We need the free-running wheel that carries a pool-floor robot amidships, one each side, 120,000 a year. It turns on a fixed 6 mm pin whose axis is 22.5 mm over the floor. Take the inner wall of the wheel well as datum: a bracket faces it 12.6 mm further out, and the wheel runs between the two. The well is 64 mm long, and its roof is 27 mm above the axis. The pin can swell by 0.2 mm in water, and sand gets everywhere, so keep 0.3 mm of play after swelling. Nobody will grease it. It turns at about 150 rpm in chlorinated water. The worst load comes when the robot is set down full of water: 80 N on two wheels, so 40 N on this one. The outer side shows.

Running wet, ungreased and sandy, the wheel wants a plastic that slides well and hardly swells, so I choose acetal, injection moulded. Chlorine slowly attacks acetal, so it must be a copolymer grade that its maker clears for pool water. The axis height fixes the diameter at 45 mm. The bore is 6.5 mm: the pin, 0.2 for its swelling and 0.3 of play.

The hub is 11.85 mm long and fills the 12.6 mm gap but for about 0.7 mm, so the wheel can't wander or tilt much. At 40 N the bore bears 40 / (6 × 11.85) = 0.6 N/mm², which is little. The tread is only 9 mm wide, and the hub reaches inward past it.

A solid wheel would sink in and cool slowly. I core it from the hidden side to a 2.8 mm web and a rim about 3 mm thick, tied to the hub by six 1.4 mm ribs. The tread is 0.15 mm higher in radius at its middle; the mould parts on that crown, and both halves get their draft from it.

CAD program (FreeCAD, mm):

```python
"""Side wheel. Its axis is z, and +z points out to the bracket. z = 0 is the middle of the tread, 7.7 mm out from the well's inner wall at axle height."""

import math

import FreeCAD as App
import Part
from FreeCAD import Vector

WHEEL_R = 22.5
AXLE_D = 6
AXLE_PLAY = 0.3
PIN_SWELL = 0.2  # a wheel's bore keeps its play when the PA6 pin has soaked up water
SIDE_WHEEL_Y = 144.8  # middle of the tread, from the robot's middle
SIDE_WHEEL_W = 9
SIDE_WELL_Y = 137.5  # the well's inner wall at its roof, from the robot's middle; draft sets it 0.4 further in at axle height
LEAD_IN = 0.4


def slab(length, width, z0, z1, draft=0.8):
    """A rib, pad or pocket: length x width at z1, growing toward its root at z0."""
    grow = abs(z0 - z1) * math.tan(math.radians(draft))
    sections = []
    for z, g in [(z1, 0), (z0, grow)]:
        x, y = length / 2 + g, width / 2 + g
        sections.append(Part.makePolygon([Vector(-x, -y, z), Vector(x, -y, z), Vector(x, y, z), Vector(-x, y, z), Vector(-x, -y, z)]))
    return Part.makeLoft(sections, True, True)


def turned(points):
    """A solid of revolution about z through (radius, z) points; a third number rounds that corner."""
    corners = [Vector(p[0], 0, p[1]) for p in points]
    bends = []  # the points on each corner: one if sharp, three along the arc if rounded
    for i, p in enumerate(points):
        corner = corners[i]
        if len(p) == 2:
            bends.append([corner])
            continue
        radius = p[2]
        before = (corners[i - 1] - corner).normalize()
        after = (corners[(i + 1) % len(corners)] - corner).normalize()
        angle = before.getAngle(after) / 2
        setback = radius / math.tan(angle)
        middle = corner + (before + after).normalize() * (radius / math.sin(angle) - radius)
        bends.append([corner + before * setback, middle, corner + after * setback])
    edges = []
    for i, bend in enumerate(bends):
        edges.append(Part.LineSegment(bends[i - 1][-1], bend[0]).toShape())
        if len(bend) == 3:
            edges.append(Part.Arc(*bend).toShape())
    section = Part.Face(Part.Wire(edges))
    return section.revolve(Vector(0, 0, 0), Vector(0, 0, 1), 360)


width = SIDE_WHEEL_W
hub_in = SIDE_WHEEL_Y - SIDE_WELL_Y - 0.1
hub_out = SIDE_WHEEL_W / 2 + 0.15

half, bore = width / 2, (AXLE_D + PIN_SWELL + AXLE_PLAY) / 2
face = [(7, half), (6.8, hub_out)]
back = (bore + 2.7, half - 2.8)
wheel = turned([(bore, 0), (bore + 0.12, LEAD_IN - hub_in), (bore + 0.5, -hub_in), (bore + 2.4, -hub_in), back, (WHEEL_R - 3.3, half - 2.8, 1), (WHEEL_R - 3.1, -half),
                (WHEEL_R - 0.15, -half, 2.2), (WHEEL_R, 0), (WHEEL_R - 0.15, half, 2.8), *face, (bore + 0.5, hub_out), (bore + 0.12, hub_out - LEAD_IN)])
hollow = turned([(bore + 1.5, -half), (WHEEL_R - 2, -half), (WHEEL_R - 2, half - 2), (bore + 1.5, half - 2)])

# ribs
rib = slab(WHEEL_R, 1.4, hub_out, 0.8 - half, draft=0.6).translated(Vector(WHEEL_R / 2, 0, 0)).common(hollow)
ribs = [rib.rotated(Vector(0, 0, 0), Vector(0, 0, 1), 60 * i) for i in range(6)]

result = wheel.fuse(ribs).removeSplitter()
Part.show(result)
```
